Staff push a dead 175 kg cleaning robot by two grips at its back, and each grip's mounting pad needs a support that reaches back from the frame's rear hoop. Measured from the hoop's rear face and the robot's centreline, the pad lies 137.5 to 189.5 behind and starts 152.5 out, its top is level with the top of the hoop's 25 mm tube, a flat roof plate lies on that same level, and the rear panel's inner face is 225 behind, but only 179.5 from 17 below that level down, where a hose channel comes in. A hand may pull with 300 N in any direction at a point 154 behind the hoop, 175.5 out from the centreline and 88 above the middle of the hoop's tube; 300 supports are needed a year, indoors and sometimes splashed.

This is a short cantilever, so I take a straight length of 25 × 25 × 2 square tube in S235, sawn square at 173.5 mm, 6 short of the hose channel. It needs no bend and no drilling. At 25 high it is flush with the hoop above and below, so it can be welded to the hoop's face and to the roof plate over it.

The pull acts 35.5 outside the tube's middle line, and a slanting pull bends the tube upright and sideways at once. At a corner of the section the two add up, with a lever of at most √(154² + 154² + (88 + 35.5)²) = 250 mm, which gives 300 × 0.250 = 75 N m at the hoop. With its rounded corners the tube's section modulus is about 1,230 mm³, so the bending stress is at most 61 MPa, about a quarter of the steel's yield of 235 MPa, even without help from the roof plate.

The tube's side stands 152.5 from the centreline and meets the pad's edge over 36 mm for the weld. Powder coat follows on the welded frame.

The model, in CadQuery:

```python
"""Handle beam. y runs rearward and z up; the hoop's rear face is y = 624.5.

The tube's middle line is x = z = 0, so the robot's centreline lies 140 to one side.
"""

import cadquery as cq

TUBE = 25
TUBE_WALL = 2
HOOP_Y = (332, 612)
BEAM_END_Y = 798


def across(y):
    """Sketched in x and z; it faces forward."""
    return cq.Workplane("XZ", origin=(0, y, 0))


length = BEAM_END_Y - HOOP_Y[1] - TUBE / 2

bore = (
    across(BEAM_END_Y)
    .rect(TUBE - 2 * TUBE_WALL, TUBE - 2 * TUBE_WALL)
    .extrude(length)
    .edges("|Y")
    .fillet(3 - TUBE_WALL)
)

result = (
    across(BEAM_END_Y)
    .rect(TUBE, TUBE)
    .extrude(length)
    .edges("|Y")
    .fillet(3)
    .cut(bore)
)
```
